- Leads two cable bundles, about 22 and 28 mm thick, up through the hollow turning joint of a robot, and keeps the joint's grease away from them.
- Heights are from the machined deck of the base, which stands still.
- Base: a 100 mm bore, 33 mm deep, below the deck.
- Reducer: its underside is 8 mm above the deck. Its sleeve, with a 104 mm bore, turns at up to 950 rpm around the pipe, up to 181 mm.
- Turret: carries a shaft seal 100 x 120 x 12 at 199 to 211 mm, and turns at up to 130°/s. It is lowered over the pipe from above.
- The cables twist by ±185° inside.
- 4,000 a year.

The seal and the base's bore both ask for 100 mm outside, which leaves 2 mm to the turning sleeve. An 84 mm bore gives the cables room to twist and still leaves an 8 mm wall.

It is turned from S235 tube, and the bore stays as drawn. The foot is 0.09 mm oversize over 31 mm and is pressed into the base, so it holds without screws and closes the grease room. A collar 106 mm across and 2 mm thick stops it on the deck, 6 mm under the reducer.

At 130°/s the seal's lip slides at only 0.11 m/s, so a ground track is enough and hardening is left out. The top ends 14 mm above the seal, with an 8 mm taper that opens the lip as the turret comes down. Both mouths are flared by 4 mm so that no edge cuts the sleeves.

The model, in CadQuery:

```python
"""Cable pipe. z runs up from the underside of the base; the machined deck is at 181, which is DECK_Z + 2."""

import cadquery as cq

TIGHT = 0.03
LEAD_IN = 0.5

DECK_Z, PIPE_D, PIPE_BORE, PIPE_BOTTOM = 179, 100, 84, 148
PIPE_FOOT, PIPE_TOP = PIPE_BOTTOM + 2, 406
FIT_R = (PIPE_D + 3 * TIGHT) / 2
COLLAR_R = (PIPE_D + 6) / 2

PIPE_OUTSIDE = [
    (FIT_R - LEAD_IN, PIPE_FOOT),
    (FIT_R, PIPE_FOOT + LEAD_IN),
    (FIT_R, DECK_Z + 2),
    (COLLAR_R - LEAD_IN, DECK_Z + 2),
    (COLLAR_R, DECK_Z + 2 + LEAD_IN),
    (COLLAR_R, DECK_Z + 4 - LEAD_IN),
    (COLLAR_R - LEAD_IN, DECK_Z + 4),
    (PIPE_D / 2, DECK_Z + 4),
]
PIPE = PIPE_OUTSIDE + [
    (PIPE_D / 2, PIPE_TOP - 8), (PIPE_D / 2 - 2.5, PIPE_TOP),  # DIN 3760 lead-in for the seal
    (PIPE_BORE / 2 + 4, PIPE_TOP), (PIPE_BORE / 2, PIPE_TOP - 7),
    (PIPE_BORE / 2, PIPE_FOOT + 7), (PIPE_BORE / 2 + 4, PIPE_FOOT),  # flared for the cables
]

result = cq.Workplane("XZ").polyline(PIPE).close().revolve(360, (0, 0), (0, 1))
```
